The table of a welding positioner has open slots, and spatter falls through them toward the gears below. This part closes the gears' guard from above. Heights are above the tilting head, radii from the table's axis.

- The guard's wall is 1.5 mm mild steel sheet and ends at 49 mm. Its outside is a belt round two circles: radius 153 mm about the table's axis, and 50 mm about the pinion's, 155 mm away.
- A spindle flange, 250 mm across, turns in the middle and carries the table, whose underside is at 53 mm.
- The slots begin at 128.5 mm radius.
- A bearing yoke inside the guard reaches 48 mm.
- Guard and lid come off upward over the flange once the table is removed.
- No finger put through a slot may reach the teeth.
- We build 300 machines a year, with one each.

Only 4 mm lies between the wall's top and the turning table, so the lid is a flat sheet without a lip. It is laser-cut from 1.5 mm DC01, the same sheet as the wall, and welds to it easily. Its top is at 50.5 mm, which leaves 2.5 mm below the table.

The outline equals the wall's outside, so the two edges lie flush for the weld and nothing sticks out.

The round hole is 254 mm across. It leaves 2 mm all round the 250 mm flange, enough to lift the guard over it. The hole's edge, at 127 mm radius, also lies 1.5 mm inside the slots' inner ends. What falls straight through a slot above the guard therefore lands on the lid and not on the teeth.

The part in build123d (millimetres):

```python
"""Guard lid. Keeps fingers and spatter that come through the table's slots off the teeth.
z = 0 is its underside, 49 mm above the tilting head."""

from math import acos, cos, degrees, radians, sin
from build123d import *

FLANGE_D = 250
GEAR_M = 2.5
GEAR_TEETH = 106
PINION_TEETH = 18
GEAR_CENTRES = GEAR_M * (GEAR_TEETH + PINION_TEETH) / 2
GUARD_R = 153
GUARD_NOSE_R = 50
GUARD_T = 1.5
GUARD_TANGENT = degrees(acos((GUARD_R - GUARD_NOSE_R) / GEAR_CENTRES))
LID_PLAY = 2


def polar(r, angle):
    return r * cos(radians(angle)), r * sin(radians(angle))


def guard_outline(inset):
    """Round gear and pinion; the pinion lies along +x."""
    wide = [polar(GUARD_R - inset, a) for a in (GUARD_TANGENT, 180, -GUARD_TANGENT)]
    nose = [Vector(GEAR_CENTRES, 0) + polar(GUARD_NOSE_R - inset, a) for a in (-GUARD_TANGENT, 0, GUARD_TANGENT)]
    with BuildSketch() as sketch:
        with BuildLine():
            ThreePointArc(*wide)
            Line(wide[2], nose[0])
            ThreePointArc(*nose)
            Line(nose[2], wide[0])
        make_face()
    return sketch.sketch


with BuildPart() as lid:
    extrude(guard_outline(0), amount=GUARD_T)
    Hole(FLANGE_D / 2 + LID_PLAY)

result = lid.part
```
